- Carries the headstock, belt housing and motor of a laser's rotary axis on a slotted bed. 300 a year.
- Datum: tray's front edge (x), bed's centreline (y, motor side negative).
- Bed: 120 mm wide, ends at x = 118. Slots for M5 nuts at y = ±45; a guide slot 6.03 mm wide at y = 15.
- Headstock block: x = 33 to 101, y = ±38. M6 threads in its sole at x = 45 and 77, y = ±29; 5 mm dowels at x = 61, y = ±29. Its spindle is 38 mm over the sole and must run 50 mm over the bed.
- Belt housing: M5 threads in its feet at x = 105.5, y = -116 and -40.
- Motor: 1.15 kg, centred on y = -79. Its plug, 12.8 mm wide, drops through between x = 20 and 46.
- Junction box below: M4 screws at x = 49 and 87, y = -79 ± 11.5.
- Hand tools put 15 N m on the headstock.

Spindle height fixes the deck at 50 - 38 = 12 mm over the bed, so the tray is a 12 mm plate, 118 x 182 mm, milled from 6061. The deck is held to ±0.015 mm because its error goes straight into the spindle's height.

The bed lies against the underside, so the M6 heads are sunk 6.5 mm and the M5 heads 6 mm from below. The four bed screws, at x = 10 and 90, are sunk 7 mm from above, which leaves 5 mm under their heads.

Two seats for 6 mm keys lie over the guide slot, 78 mm apart, and set the tray's direction. A longer spacing turns the same slot play into a smaller angle.

The motor hangs 19 mm beyond the bed's edge: 11 N x 0.019 m = 0.2 N m, which is nothing for this plate. A rounded window, 22 x 16 mm, passes the plug. The front corner on the motor side is cut off by 36 mm.

The part in OpenSCAD (millimetres):

```openscad
// Head tray.

$fn = 96;
eps = 0.01;

PITCH = [[3, 0.5], [4, 0.7], [5, 0.8], [6, 1]];
CLEAR = [[3, 3.4], [4, 4.5], [5, 5.5], [6, 6.6]];
CBORE = [[4, 8], [5, 10], [6, 11]];
LEAD_IN = 0.5;
DOWEL_D = 5;
DOWEL_EASY = DOWEL_D + 0.02;
BED_W = 120;
SLOT_PITCH = 30;
TOP_SLOTS = [for (k = [-1.5, -0.5, 0.5, 1.5]) k * SLOT_PITCH];
CLAMP_Y = TOP_SLOTS[3];
GUIDE_Y = TOP_SLOTS[2];
GUIDE_KEY = [6, 32];  // DIN 6885 A, half of it in the guide slot
GUIDE_SEAT = [GUIDE_KEY[1] + 0.2, GUIDE_KEY[0] - 0.04];  // the key is pressed in, with retaining compound
PLATE_T = 12;  // the tray's thickness
CLAMP_SINK = 7;  // the sink of its bed screws
AXIS_H = 38;  // spindle over the tray
TRAY_X = 356;
TRAY_L = 118;
TRAY_CORNER = 36;
OVERHANG_Y = 122;  // motor side of tray and belt housing
TRAY_SCREWS = [10, 90];  // from the tray's front
HEAD_X = 389;
HEAD_L = 68;
BLOCK_SCREWS = [12, 44];  // from below
BLOCK_DOWEL_X = 28;
BLOCK_Y = 29;
TRAY_KEYS = [20, 98];  // from the tray's front
HOUSING_X = HEAD_X + HEAD_L;
WALL_T = 9;
HOUSING_FEET = [-116, -40];  // screws from the tray
BELT_PITCH = 3;
BELT_TEETH = 98;
BIG_TEETH = 68;
SMALL_TEETH = 17;
BIG_R = BIG_TEETH * BELT_PITCH / (2 * PI);
SMALL_R = SMALL_TEETH * BELT_PITCH / (2 * PI);

// Pulley distance for the belt's length, refined n times from a first guess.
function centres(guess, n) =
    n == 0 ? guess :
    let (slant = asin((BIG_R - SMALL_R) / guess))
    centres((BELT_PITCH * BELT_TEETH
             - BIG_R * PI * (1 + slant / 90)
             - SMALL_R * PI * (1 - slant / 90)) / (2 * cos(slant)), n - 1);

CENTRES = centres(80, 20);
MOTOR_H = 29;
MOTOR_Y = -sqrt(pow(CENTRES, 2) - pow(AXIS_H - MOTOR_H, 2));
WINDOW_X = [22, 44];  // the motor's plug passes through the tray here
WINDOW_W = 16;
BOX_SCREWS = [49, 87];
BOX_SCREW_Y = 11.5;

BLOCK_ON_TRAY = HEAD_X - TRAY_X;
TRAY_OUTLINE = [
    [0, TRAY_CORNER - OVERHANG_Y],
    [TRAY_CORNER, -OVERHANG_Y],
    [TRAY_L, -OVERHANG_Y],
    [TRAY_L, BED_W / 2],
    [0, BED_W / 2]
];
M6_SINK = 6.5;
M5_SINK = 6;
M4_DEEP = 9;
THROUGH = PLATE_T + eps;

// A hole that goes down from the origin.
module hole(d, depth) {
    translate([0, 0, -depth])
        cylinder(d = d, h = depth + eps);
}

// A hole with a lead-in.
module seat(d, depth, mouth = LEAD_IN) {
    hole(d, depth);
    translate([0, 0, -mouth])
        cylinder(r1 = d / 2, r2 = d / 2 + mouth + eps, h = mouth + eps);
}

// A blind thread, drilled two pitches deeper.
module tapped(d, depth) {
    pitch = lookup(d, PITCH);
    hole(d, depth);
    hole(d - pitch, depth + 2 * pitch);
}

module counterbored(d, sink, depth) {
    hole(lookup(d, CBORE), sink);
    hole(lookup(d, CLEAR), depth);
}

module on_top(x, y) {
    translate([x, y, PLATE_T]) children();
}

module underneath(x, y) {
    translate([x, y, 0]) rotate([180, 0, 0]) children();
}

// A slot along x, with its overall length and width.
module slot(length, width) {
    hull()
        for (side = [-1, 1])
            translate([side * (length - width) / 2, 0])
                circle(d = width);
}

difference() {
    linear_extrude(PLATE_T)
        polygon(TRAY_OUTLINE);

    for (x = TRAY_SCREWS, side = [-1, 1])
        on_top(x, side * CLAMP_Y)
            counterbored(5, CLAMP_SINK, THROUGH);

    for (side = [-1, 1])
        on_top(BLOCK_ON_TRAY + BLOCK_DOWEL_X, side * BLOCK_Y)
            seat(DOWEL_EASY, THROUGH);

    for (x = BLOCK_SCREWS, side = [-1, 1])
        underneath(BLOCK_ON_TRAY + x, side * BLOCK_Y)
            counterbored(6, M6_SINK, THROUGH);

    for (y = HOUSING_FEET)
        underneath(HOUSING_X + WALL_T / 2 - TRAY_X, y)
            counterbored(5, M5_SINK, THROUGH);

    for (x = BOX_SCREWS, side = [-1, 1])
        underneath(x, MOTOR_Y + side * BOX_SCREW_Y)
            tapped(4, M4_DEEP);

    // seats of the guide keys
    for (x = TRAY_KEYS)
        translate([x, GUIDE_Y, -eps])
            linear_extrude(GUIDE_KEY[0] / 2 + eps)
                slot(GUIDE_SEAT[0], GUIDE_SEAT[1]);

    // window for the motor's leads
    translate([(WINDOW_X[0] + WINDOW_X[1]) / 2, MOTOR_Y, -eps])
        linear_extrude(PLATE_T + 2 * eps)
            slot(WINDOW_X[1] - WINDOW_X[0], WINDOW_W);
}
```
